Design a ring that keeps a drone's propeller away from fingers and walls. One design must fit all four corners: 12,000 a year, plus spares at under US$2.

Datum: motor axis, z = 0 at the motor's seat, in mm.
- The motor stands on a 3 mm plate, z −3 to 0. Four M2 screws on a 9 mm circle come from below, with 3.6 mm heads, and can clamp your part against the plate's underside with up to 2 mm under each head. Keep the plate's 4.8 mm hole on the axis open.
- The plate's arm, 6 wide with wires to z = 1.5, leaves inward, at 45° to the screws. Your part must let it through.
- Propeller: 63.5 across, blades between z = 12 and 18.
- Above z = 14, a neighbour's corner stands 35.9 from the axis.

A wall bump at 1 m/s puts about 32 N on the ring. Air must flow freely through it. The aircraft weighs 210 g, so every gram counts.

At 12,000 a year a mould pays, and polycarbonate bends before it cracks. The form is symmetrical about the arm, so one part fits every corner.

A 2 mm hub, 14 mm across, is clamped by the motor's screws. Six spokes leave it in three pairs, 30° apart within a pair, with a 90° gap between pairs; the arm passes through one gap. The spokes are about 2.5 mm wide, for airflow, and 3.5 mm deep, for stiffness. They deepen only outside the screw heads, then bend up into the ring. Between them the ring's foot is at z = 7, well above the wires.

The ring has a 1.5 mm wall and clears the blade tips by about 1.7 mm. Its mouth flares to 70.6 mm, just inside the neighbour's corner. About 1° of draft on the ring and 0.6° on the spokes' sides let it leave a two-part mould without slides.

I estimate that 7 to 9 N on the lip closes the tip gap, so the 32 N bump will rub the blades. That remains to be tested.

The part in CadQuery (millimetres):

```python
"""Guard."""

import math
import cadquery as cq

M2_CLEAR = 2.2
MOTOR_CIRCLE, SHAFT_CLEAR = 9, 4.8  # standard motor face: four M2 on a 9 mm circle
PLATE_T = 3
HUB_R, HUB_T, SPOKE_W, SPOKE_SPLAY, SPOKE_KNEE, KNEE_R, FORK_R, CROTCH_R = 7, 2, 2.4, 15, 24.4, 4, 2.5, 0.6
RING_R, RING_WALL, RING_FOOT, RING_CREASE, RING_TOP, MOUTH_R, LIP_T = 33.1, 1.5, 7, 14.3, 17, 35.3, 0.8
SPOKE_ROOT, SPOKE_DEEP, KNEE_OUT = (6.5, 8), 3.5, 2  # the spokes deepen downward from beside the screw heads
PAIRS, FORK_W, DRAFT = (0, 120, 240), 7.6, 1


def polar(radius, angle):
    return (radius * math.cos(math.radians(angle)), radius * math.sin(math.radians(angle)))


def slope(angle):
    return math.tan(math.radians(angle))


MOTOR_HOLES = [polar(MOTOR_CIRCLE / 2, 45 + 90 * k) for k in range(4)]
SPOKES = [pair + s * SPOKE_SPLAY for pair in PAIRS for s in (1, -1)]


def guard_section():
    """The guard's section as (r, z): its under side from the axis out to the lip, and back along its upper side."""
    lean = slope(DRAFT) * (RING_CREASE - RING_FOOT)
    upper = [(0, -PLATE_T), (SPOKE_KNEE, -PLATE_T), (RING_R, RING_FOOT), (RING_R + lean, RING_CREASE), (MOUTH_R - 0.7, RING_TOP), (MOUTH_R, RING_TOP)]
    hub = [(0, -PLATE_T - HUB_T), (SPOKE_ROOT[0], -PLATE_T - HUB_T)]
    under = [(SPOKE_ROOT[1], -PLATE_T - SPOKE_DEEP), (SPOKE_KNEE + KNEE_OUT, -PLATE_T - SPOKE_DEEP), (RING_R + RING_WALL, RING_FOOT - 1.4),
             (RING_R + RING_WALL + lean, RING_CREASE - 0.3), (MOUTH_R, RING_TOP - LIP_T)]
    section = cq.Sketch().polygon([*hub, *under, *reversed(upper), hub[0]])
    for corner, radius in ((upper[1], KNEE_R), (under[1], KNEE_R + SPOKE_DEEP), (upper[2], KNEE_R), (under[3], RING_WALL)):
        section = section.reset().vertices(cq.selectors.NearestToPointSelector((*corner, 0))).fillet(radius)
    return section.reset()


def guard_window(splay, root_r):
    """An opening about +x, between two spokes that stand at +-splay."""
    low, rim = -PLATE_T - SPOKE_DEEP, RING_R - 0.2
    at_hub, at_rim = (splay - math.degrees(math.asin((SPOKE_W + 0.2) / 2 / r)) for r in (HUB_R, rim))
    outline = (
        cq.Workplane("XY")
        .moveTo(*polar(HUB_R, -at_hub))
        .lineTo(*polar(rim, -at_rim))
        .threePointArc((rim, 0), polar(rim, at_rim))
        .lineTo(*polar(HUB_R, at_hub))
        .threePointArc((HUB_R, 0), polar(HUB_R, -at_hub))
        .close()
    )
    plan = (
        cq.Sketch()
        .face(outline.val())
        .vertices(">X").fillet(FORK_R)
        .reset()
        .vertices("<X").fillet(root_r)
        .reset()
    )
    return cq.Workplane("XY", origin=(0, 0, low)).placeSketch(plan).extrude(RING_FOOT + 1 - low, taper=-DRAFT * 0.6)


def guard_reliefs():
    """Between the spokes' forks the ring ends in a flat foot."""
    reliefs = cq.Workplane("XY").circle(MOUTH_R + 1).circle(RING_R - 1).extrude(RING_FOOT)
    top = FORK_W / 2
    bottom = top - RING_FOOT * slope(3 * DRAFT)
    fork = (
        cq.Workplane("YZ")
        .polyline([(-bottom, 0), (bottom, 0), (top, RING_FOOT), (-top, RING_FOOT)])
        .close()
        .extrude(2 * RING_R)
    )
    for angle in SPOKES:
        reliefs = reliefs.cut(fork.rotate((0, 0, 0), (0, 0, 1), angle))
    return reliefs


def make_guard():
    guard = cq.Workplane("XZ").placeSketch(guard_section()).revolve(360, (0, 0, 0), (0, 1, 0))

    # the six openings between the spokes
    half_pitch = 180 / len(PAIRS)
    crotch = guard_window(SPOKE_SPLAY, CROTCH_R)
    gap = guard_window(half_pitch - SPOKE_SPLAY, FORK_R)
    for pair in PAIRS:
        guard = guard.cut(crotch.rotate((0, 0, 0), (0, 0, 1), pair))
        guard = guard.cut(gap.rotate((0, 0, 0), (0, 0, 1), pair + half_pitch))

    # the five holes of the hub
    hub_base = cq.Workplane("XY", origin=(0, 0, -PLATE_T - HUB_T))
    guard = guard.cut(hub_base.circle(SHAFT_CLEAR / 2).extrude(HUB_T))
    guard = guard.cut(hub_base.pushPoints(MOTOR_HOLES).circle(M2_CLEAR / 2).extrude(HUB_T))

    return guard.cut(guard_reliefs())


result = make_guard()
```
